- Holds the two needles of one cuvette washing station and lets them give way when they touch down. Five per machine, 1,000 a year.
- The needles are 1.6 mm thick, 2.8 mm apart, and are changed together with this part. At one station of the five, a 1.5 mm pin takes the place of one needle.
- It slides in a round seat, 9 mm wide and 10 mm deep, closed above by a plate. The needles leave through the seat's floor.
- A spring, 6.8 mm outside, presses it down from that plate. Fitted length is 7 mm, and the force rises from 1.6 N to 3 N at full give.
- It must be able to rise 2.5 mm, then stop against the plate.
- Water, detergent and serum residues are always about.

A thousand small round parts a year suit a lathe, and PVC stands the detergent and bonds well. So each collar is turned from rod, and the needle holes are drilled in a jig.

It is a cup. The outside is 8.9 mm, which leaves 0.1 mm in the seat, with a small lead-in at the bottom. The height is 7.5 mm, so in the 10 mm seat the rim meets the plate after exactly 2.5 mm.

The spring stands inside on a 3 mm floor, which gives it its 7 mm. The cup's bore is 7.1 mm, so the spring stays centred and can't rub on the seat. The wall left is 0.9 mm.

Two 1.65 mm holes through the floor take the needles, with 1.15 mm of plastic between them. Each needle is bonded over 3 mm, or 15 mm². Even the full 3 N on one needle loads that bond with only 0.2 MPa.

CAD program (CadQuery, mm):

```python
"""Needle collar. Bonded on a station's two needles, which are changed with it."""

import cadquery as cq

NEEDLE_PAIR = 1.4
NEEDLE_D = 1.6
HEAD_FLOOR = 18
NEEDLE_GIVE = 2.5
SEAT_Z, SEAT_D, COLLAR_FLOOR, NEEDLE_SPRING = 8, 9, 3, (6.8, 0.5)  # each station's sprung collar in its seat; the spring: diameter, wire


def turned(profile):
    """A profile of (diameter, z) revolved about z."""
    return cq.Workplane("XZ").polyline([(d / 2, z) for d, z in profile]).close().revolve(360, (0, 0), (0, 1))


NEEDLE_COLLAR_H = HEAD_FLOOR - SEAT_Z - NEEDLE_GIVE
NEEDLE_COLLAR_PROFILE = [(0, 0), (SEAT_D - 0.7, 0), (SEAT_D - 0.1, 0.3), (SEAT_D - 0.1, NEEDLE_COLLAR_H), (NEEDLE_SPRING[0] + 0.3, NEEDLE_COLLAR_H), (NEEDLE_SPRING[0] + 0.3, COLLAR_FLOOR), (0, COLLAR_FLOOR)]

needles = (
    cq.Workplane("XY")
    .pushPoints([(-NEEDLE_PAIR, 0), (NEEDLE_PAIR, 0)])
    .circle((NEEDLE_D + 0.05) / 2)
    .extrude(COLLAR_FLOOR)
)
collar = turned(NEEDLE_COLLAR_PROFILE).cut(needles)

result = collar
```
